- Recessed housing for the keys of one wafer loader, in the front of a drawer. A standing operator reads and presses them from above.
- Datum: the middle of the drawer's opening, on its front face, 257 mm above the floor.
- The opening is 202 mm wide and 240 mm high. The sheet round it can take M3 threads.
- Nothing may stand out far enough to catch clothing. Behind the front, 230 mm are free.
- It carries a button plate, 148 mm square, with screw holes on a square of 134 mm. Key bodies reach 26 mm behind the plate, within 50 mm of its middle each way.
- The keys' wiring must be reachable by taking the housing off from the front without tools.
- Clean room, room temperature, wiped down often.
- 48 a year, four in each machine.

At 257 mm above the floor an upright key panel would face the operator's shins. The pod therefore sinks into the drawer, and its back leans 30° so that the keys look upward. Only the 3 mm flange and its low screw heads stand proud.

I thermoform it from ABS. One raised tool is enough for 48 a year, where an injection mould would cost far more. The side walls have about 3° of draft and the roof about 17°, so the pod comes off the tool. Inside corners of 8 mm radius let the sheet draw round them and are easy to wipe.

The sloping face has room for the 148 mm plate. A milled window of 114 mm lets the key bodies through and leaves 10 mm to the centres of the plate's screws. These cut their own thread in 2.3 mm holes.

The flange, 240 × 256 mm, covers the opening's edge. Its four M3 holes lie beside the opening, where thumb screws find metal.

CAD program (CadQuery, mm):

```python
"""Control pod."""

from math import radians, tan
import cadquery as cq

CLEARANCE = {3: 3.4, 4: 4.5, 5: 5.5, 6: 6.6, 8: 9, 10: 11}
POD_FLANGE, POD_MOUTH, POD_WALL, POD_SLOPE, POD_DRAFT, POD_RIDGE = (240, 256), (194, 224), 3, 30, 3, 75
POD_WINDOW, POD_PILOT = 114, 2.3
POD_SPOTS = (220, 238)
POD_PLATE_SPOTS = (134, 134)
POD_SEAT = cq.Plane(
    cq.Location((0, -POD_MOUTH[1] / 2, 0), (-POD_SLOPE, 0, 0)) * cq.Location((0, 95, 0))
)


def pod_form():
    """The solid that a pod is drawn over: a wedge whose back leans up toward the operator, on a plate."""
    (w, h), lean, draft = POD_MOUTH, tan(radians(POD_SLOPE)), tan(radians(POD_DRAFT))
    depth = (POD_RIDGE + h / 2) * lean
    ridge = w / 2 - depth * draft
    sides = (
        cq.Workplane("XZ")
        .polyline([(-w / 2, POD_WALL), (-ridge, -depth), (ridge, -depth), (w / 2, POD_WALL)])
        .close()
        .extrude(h, both=True)
    )
    wedge = (
        cq.Workplane("YZ")
        .polyline([(-h / 2 - POD_WALL / lean, POD_WALL), (POD_RIDGE, -depth), (h / 2 - 4, POD_WALL)])
        .close()
        .extrude(w / 2, both=True)
        .intersect(sides)
        .edges()
        .filter(lambda edge: edge.Center().z < 0)
        .fillet(8)
    )
    plate = (
        cq.Workplane("XY", origin=(0, 0, POD_WALL))
        .rect(POD_FLANGE[0] + 40, POD_FLANGE[1] + 40)
        .extrude(20)
    )
    return wedge.union(plate)


def make_control_pod():
    flange = (
        cq.Workplane("XY", origin=(0, 0, POD_WALL))
        .rect(*POD_FLANGE)
        .extrude(-POD_FLANGE[1] - POD_WALL)
    )
    screws = (
        cq.Workplane("XY")
        .rarray(*POD_SPOTS, 2, 2)
        .circle(CLEARANCE[3] / 2)
        .extrude(POD_WALL)
    )
    window = (
        cq.Workplane(POD_SEAT)
        .placeSketch(cq.Sketch().rect(POD_WINDOW, POD_WINDOW).vertices().fillet(8))
        .extrude(-POD_WALL)
    )
    pilots = (
        cq.Workplane(POD_SEAT)
        .rarray(*POD_PLATE_SPOTS, 2, 2)
        .circle(POD_PILOT / 2)
        .extrude(-POD_WALL)
    )
    return (
        pod_form()
        .solids()
        .shell(POD_WALL, kind="intersection")
        .intersect(flange)
        .cut(screws)
        .cut(window)
        .cut(pilots)
    )


result = make_control_pod()
```
